- Purpose: to stiffen a flat battery hatch beside its screws, so that it does not bow away from its foam gasket.
- The hatch is 3 mm steel sheet, 244 wide and 162 high, with foam behind its whole face.
- Datum: centre of the hatch. Screws sit at x = ±113, at 61 mm below and 57 mm above it; their heads are 7.6 mm across.
- One stiffener goes on the outer face near each row of screws, centred at x = ±88, 7 mm above the datum.
- A cap plate, 30 x 12 mm, will be fixed on its upper end.
- The outside is handled with bare hands and stands in the rain.
- 40 a year.

The foam pushes the hatch outward between the two screws of a row, 118 mm apart. A strip 114 mm long, set 7 mm above the hatch's centre, covers 107 mm of that stretch. Cut from the same 3 mm sheet and spot-welded flat on the hatch, it doubles the thickness there. Where the two act as one, 6 mm is eight times as stiff as 3 mm.

The hatch bows more across the 226 mm between the two rows: under an equal load along it, such a span bends (226/118)⁴ = 13 times as far as one of 118 mm. Upright strips do not stiffen it. On the first hatch, paper slips under the middle of the top and bottom edges must stay gripped by the foam; if they pull out, the hatch also needs a strip across it.

A folded rib would be stiffer for its weight, but it needs a bend and stands out further on a face that people brush against. I keep it flat, in DC01, laser-cut. DC01 rusts in the rain, and paint does not reach between the two sheets, nor under the cap plate. So the strip's back and its face under the cap plate get weld-through zinc primer before welding, and I ask the designers of the hatch and the cap plate for the same on the faces that meet them; then the seams round the strip, round the cap plate and in the strip's hole are sealed, and the whole hatch is painted.

The width of 30 mm matches the cap plate and leaves 6 mm to the screw heads. The corners have a 4 mm radius for bare hands. That alone would leave the laser-cut edges sharp, so the outer ones, the hole's too, are broken by 0.5 mm before welding. Where the cap plate's edges lie flush with the strip's, this leaves a groove 0.5 mm deep, which the sealant fills. A 6 mm hole lies 10 mm from the lower end.

CAD program (build123d, mm):

```python
"""Hatch rib. The origin is the middle of its back, which lies on the hatch's outer face at x = ±88, 7 above the hatch's centre; Y points up, Z away from the hatch."""

from build123d import *

HATCH_T = 3
RIB_SIZE = (30, 114)
EDGE_BREAK = 0.5  # for bare hands
CUT = Mode.SUBTRACT


def outline(points):
    """A sketch through points; a third number rounds that corner."""
    with BuildSketch() as sketch:
        with BuildLine():
            Polyline(*[p[:2] for p in points], close=True)
        make_face()
        for x, y, r in (p for p in points if len(p) > 2 and p[2]):
            fillet(sketch.vertices().sort_by_distance((x, y, 0))[0], r)
    return sketch.sketch


def raise_sketch(sketch, span, plane=Plane.XY, mode=Mode.ADD):
    extrude(plane.offset(span[0]) * sketch, amount=span[1] - span[0], dir=plane.z_dir, mode=mode)


def slab(points, span, plane=Plane.XY, mode=Mode.ADD):
    raise_sketch(outline(points), span, plane, mode)


def block(x, y, z, r=0, plane=Plane.XY, mode=Mode.ADD):
    slab([(x[0], y[0], r), (x[1], y[0], r), (x[1], y[1], r), (x[0], y[1], r)], z, plane, mode)


def rounds(d, span, spots=((0, 0),), plane=Plane.XY, mode=Mode.ADD):
    with BuildSketch() as sketch:
        with Locations(*spots):
            Circle(d / 2)
    raise_sketch(sketch.sketch, span, plane, mode)


def holes(d, span, spots=((0, 0),), plane=Plane.XY):
    rounds(d, span, spots, plane, CUT)


# Its back and its face under the cap plate get weld-through zinc primer before welding; the seams are sealed before painting
with BuildPart() as rib:
    block((-RIB_SIZE[0] / 2, RIB_SIZE[0] / 2), (-RIB_SIZE[1] / 2, RIB_SIZE[1] / 2), (0, HATCH_T), 4)
    holes(6, (0, HATCH_T), [(0, 10 - RIB_SIZE[1] / 2)])
    chamfer(rib.faces().sort_by(Axis.Z)[-1].edges(), EDGE_BREAK)  # the outer edges, the hole's too

result = rib.part
```
